The moving end of a cable chain has to be towed by a carriage that slides along a bridge. The chain runs beside the carriage's deck.

Measured outward from the deck's edge and up from its top:
- The chain is 89 mm wide, from 2.5 to 91.5 mm out.
- The top of its end link is 82.5 mm up. It has two M6 threads, 23 and 71 mm out, open upward.
- The towing piece is fixed on the deck's top, which is free for 30 mm in from the edge, and along the travel for 50 mm to either side of the two threads.
- Load: about 60 N of hanging chain and cables, and a similar push along the travel when the carriage brakes hard.
- Surroundings: dusty, indoors.

One robot needs one; 20 a year.

The chain's threads open upward, so the arm must come over the top and hold it from above. It is an L in S235, laser-cut and bent once. The leg stands on the deck, 20 mm in from the edge, which leaves room for a weld on both sides. The other limb reaches 111 mm, almost to the chain's outer side, and doesn't stick out past it.

The total height is 88.5 mm: 82.5 mm to the end link, plus the 6 mm plate. Two 6.6 mm clearance holes, 43 and 91 mm from the leg's back, take the M6 screws.

The strip is 80 mm wide along the travel, so the braking push meets its stiff direction. The hanging weight bends it with 60 N x 67 mm, only 8 MPa. Strength therefore doesn't decide the 6 mm.

The part in build123d (millimetres):

```python
"""Y chain arm, drawn upside down: the limb that holds the chain lies on z = 0, and the leg's foot, which stands on the deck, is at z = 88.5.
x runs along the travel, and y outward from the leg's back; the deck's edge is at y = 20."""

from types import SimpleNamespace
from build123d import *

X, Y, Z = Vector(1, 0, 0), Vector(0, 1, 0), Vector(0, 0, 1)
SKIM = 0.5  # ground off a face
CLEAR = {4: 4.5, 6: 6.6, 8: 9, 10: 11, 12: 13.5, 16: 17.5, 20: 22, 24: 26}


def grid(a, b, x=0, y=0):
    """The corners of a rectangle a x b about (x, y)."""
    return [(x + i * a / 2, y + j * b / 2) for i in (-1, 1) for j in (-1, 1)]


def pair(a, y=0, x=0):
    return [(x - a / 2, y), (x + a / 2, y)]


SPAN = 3680  # between the runways
X_SEAT = (3790, 70, 22)
X_POSE = -2790
END_DECK = (830, 375, 20)
END_DECK_Z = 3130
GIRDER = (100, 200, 10, 15)
FOOT = (190, 220, 20)  # dowelled to the deck once the bridge is square
Y_SEAT = (X_SEAT[0], 100, 22)
RAIL_45 = SimpleNamespace(w=45, h=38, waist=33, pitch=52.5, count=61, length=3200, screw=(12, 40), sink=(20, 17),  # roller guide with long blocks
                          top=60, gap=8, flange=(120, 22), body=86, over_caps=187, steel=140, holes=grid(80, 100), block_screw=(12, 40))
END_DECK_TOP = END_DECK_Z + END_DECK[2]
FOOT_Z = END_DECK_TOP - SKIM
GIRDER_Z = FOOT_Z + FOOT[2] - SKIM
GIRDER_TOP = GIRDER_Z + GIRDER[1]
Y_RAIL_Z = GIRDER_TOP + Y_SEAT[2] - SKIM
Y_POSE = -800
DECK = (580, 1120, 30)
DECK_Z = Y_RAIL_Z + RAIL_45.top
DECK_TOP = DECK_Z + DECK[2] - 2 * SKIM
LINK_PLATE = 4
X_CHAIN = SimpleNamespace(inside=104, h=64, r=125, pitch=80, links=82, moving=4, holes=80, lids=0.3)
Y_CHAIN = SimpleNamespace(inside=72, h=50, r=125, pitch=100, links=21, moving=3, holes=48, lids=0.92)
Z_CHAIN = SimpleNamespace(inside=50, h=40, r=75, pitch=60, links=33, moving=7, holes=26, lids=1)  # its lids overlap, and close its outside
for chain in (X_CHAIN, Y_CHAIN, Z_CHAIN):
    chain.height = 2 * chain.r + chain.h
    chain.run_end, chain.bend_end = chain.links * chain.pitch, chain.moving * chain.pitch  # the middles of the two end links, from the bend
X_CHAIN_AT, Y_CHAIN_AT, Z_CHAIN_AT = (-380, 300, 2660), (337, 60, 3262), (108, 180, 3440)  # where each run enters its bend
ARM_SCREW = (6, 12)
ARM_W, ARM_T, ARM_R, ARM_PAST = 80, 6, 10, 52  # the bent arms that carry the trays and move the chains
Y_ARM_U = 270


def holes(d, spots, plane=Plane.XY):
    with Locations(plane), Locations(*spots):
        Hole(d / 2)


def bent_angle(reach, h):
    """A bent L along x: its floor lies on z = 0 and reaches toward +y from the upright leg."""
    with BuildSketch(Plane.YZ) as section:
        with Locations((reach, h)):
            RectangleRounded(2 * reach, 2 * h, ARM_R + ARM_T)
            RectangleRounded(2 * (reach - ARM_T), 2 * (h - ARM_T), ARM_R, mode=Mode.SUBTRACT)
        Rectangle(reach, h, align=Align.MIN, mode=Mode.INTERSECT)
    return section.sketch


def at(point, x=X, z=Z):
    return Plane(Vector(point), x_dir=x, z_dir=z).location


def runway(side, x, v, z):
    return Vector(x, side * (SPAN / 2 + v), z)


def end_carriage(side, u, v, z):
    return runway(side, X_POSE + u, v, z)


CARRIAGE = Pos(X_POSE, Y_POSE)
X_CHAIN.frame = at(end_carriage(1, *X_CHAIN_AT))
Y_CHAIN.frame = CARRIAGE * at(Y_CHAIN_AT, Y)
Z_CHAIN.frame = CARRIAGE * at(Z_CHAIN_AT, Z, Y)
middle = Y_CHAIN_AT[0] - Y_ARM_U
h = Y_CHAIN_AT[2] + Y_CHAIN.height + ARM_T - DECK_TOP
chain = Y_CHAIN

with BuildPart() as arm:
    extrude(bent_angle(middle + min(ARM_PAST, chain.inside / 2 + 2 * LINK_PLATE), h), ARM_W / 2, both=True)
    holes(CLEAR[ARM_SCREW[0]], [(0, y) for y, _ in pair(chain.holes, x=middle)])

result = arm.part
```
